Power and signal leads, 14 and 9 mm thick, pass along a robot's roll axis through a greased reducer, and need a clean way that turns with the forearm, 360° each way at 110°/s. Going rearward from the face of the boss in the aluminium forearm, which has a 42 mm bore 20 deep ahead of that face, the reducer's fast hollow gear (bore 44) lies from 8 to 163, and a 42 mm lip seal in the fixed elbow from 166 to 174; the motor wall ends at 185. A 1 mm plastic liner will protect the leads inside, and 300 robots are built a year.

The gear leaves only a 44 mm bore, and the leads want as much of it as they can get. A steel tube can be thin and still run true, so this one is turned from C45 with a 2 mm wall: 42 outside, 38 inside, 36 with the liner. The fast gear clears it by about 1 mm all round.

The front 20 mm is a press fit in the boss, slightly over 42, so that no screw is needed. A 47 mm collar, 5 thick, stops against the boss's face and sets the depth; it ends 3 mm before the gear.

From there a plain cylinder runs back to 182, past the seal, so grease can't get round the end into the leads. A chamfer there lets the seal's lip slide on during assembly, and both mouths of the bore are broken for the liner. Blackening guards it against rust.

CAD program (FreeCAD, mm):

```python
"""Cable tube 4."""

import FreeCAD as App
import Part
from FreeCAD import Vector

STOCK = 3  # on the machined faces of a casting
TIGHT = 0.06


def turned(profile):
    """A profile (radius, height), revolved about z."""
    points = [Vector(r, 0, z) for r, z in profile]
    face = Part.Face(Part.makePolygon(points + points[:1]))
    return face.revolve(Vector(0, 0, 0), Vector(0, 0, 1), 360)


TUBE_4 = 42
TUBE_4_BORE = 38
TUBE_4_BOSS = (437, 460)


def chamfered(points, first=0.5, last=0.5):
    """An outline with both ends broken; a negative size widens a bore's mouth."""
    (r0, z0), (r1, z1) = points[0], points[-1]
    return [(r0 - first, z0), (r0, z0 + abs(first)), *points[1:-1], (r1, z1 - abs(last)), (r1 - last, z1)]


TUBE_4_COLLAR, TUBE_4_START, TUBE_4_RADIUS = TUBE_4_BOSS[0] + STOCK, 258, TUBE_4 / 2
TUBE_4_LENGTH = TUBE_4_COLLAR - TUBE_4_START

outside = chamfered([
    (TUBE_4_RADIUS + TIGHT / 2, TUBE_4_COLLAR - TUBE_4_BOSS[1]),
    (TUBE_4_RADIUS + TIGHT / 2, 0),
    (TUBE_4_RADIUS + 2.5, 0),
    (TUBE_4_RADIUS + 2.5, 5),
    (TUBE_4_RADIUS - 0.05, 5),
    (TUBE_4_RADIUS - 0.05, TUBE_4_LENGTH),
], 0.8, 1)
inside = chamfered([
    (TUBE_4_BORE / 2, TUBE_4_COLLAR - TUBE_4_BOSS[1]),
    (TUBE_4_BORE / 2, TUBE_4_LENGTH),
], -0.5, -0.5)

result = turned(outside + inside[::-1])
Part.show(result)
```
